Two upright steel brackets at the tail of a treadmill frame hold its rear roller. They need a cross member between them, which also takes the lift when two people raise the tail to roll the machine away.

Measure from the middle of the member's underside. The brackets' inner faces are 374 mm to either side. A lifting plate, 340 mm long and 4 mm thick, will be welded to the member's rear face with its underside 27 mm up. Hands push that plate upward with 700 N in all, at most 62 mm behind the face. A plastic cap closes the tail from below with four M5 screws, at 315 and 355 mm to either side; it comes off for service.

Dry indoor use, 3,000 a year.

The lift acts behind the member, so it twists as well as bends. That calls for a closed section: mild steel box tube, 40 x 40 x 3 mm, sawn square to 748 mm and welded between the brackets.

With all 700 N at mid-span and no help from the welds, the moment is 700 x 748 / 4 = 131 N·m, and the stress 131,000 / 4,800 = 27 MPa. The twist is at most 700 x 82 = 57 N·m, which the box takes easily. The 40 mm height leaves flat face above the lifting plate for its upper weld.

A 3 mm wall would hold fewer than four turns of an M5 thread, too few for screws that come out for service. The underside therefore has four 7 mm holes for rivet nuts, countersunk to 9 mm so that the heads lie flush and the cap seats flat. The tube is powder coated with the frame.

The model, in OpenSCAD:

```openscad
// Rear tube. x runs along it and z up; the origin is its centre, 20 mm above the middle of its underside.

$fn = 96;

RIVET_HOLE = 7;
RIVET_HEAD = 9;
INSIDE = 380;
REAR_TUBE = [40, 40, 3, 4.5];
PLATE = 6;
REAR_CAP_X = [-355, -315, 315, 355];

wide = REAR_TUBE[0];
high = REAR_TUBE[1];
wall = REAR_TUBE[2];
r = REAR_TUBE[3];
length = 2 * (INSIDE - PLATE);
eps = 0.01;

module rounded_rect(w, h, r) {
    offset(r = r) square([w - 2 * r, h - 2 * r], center = true);
}

module tube() {
    rotate([90, 0, 90])
        linear_extrude(height = length, center = true)
            difference() {
                rounded_rect(wide, high, r);
                rounded_rect(wide - 2 * wall, high - 2 * wall, r - wall);
            }
}

// Countersunk, through one wall of a tube.
module rivet_hole(depth = 5) {
    rotate_extrude()
        polygon([
            [0, -eps],
            [RIVET_HEAD / 2 + eps, -eps],
            [RIVET_HOLE / 2, (RIVET_HEAD - RIVET_HOLE) / 2],
            [RIVET_HOLE / 2, depth],
            [0, depth]
        ]);
}

difference() {
    tube();
    for (x = REAR_CAP_X)
        translate([x, 0, -high / 2]) rivet_hole();
}
```
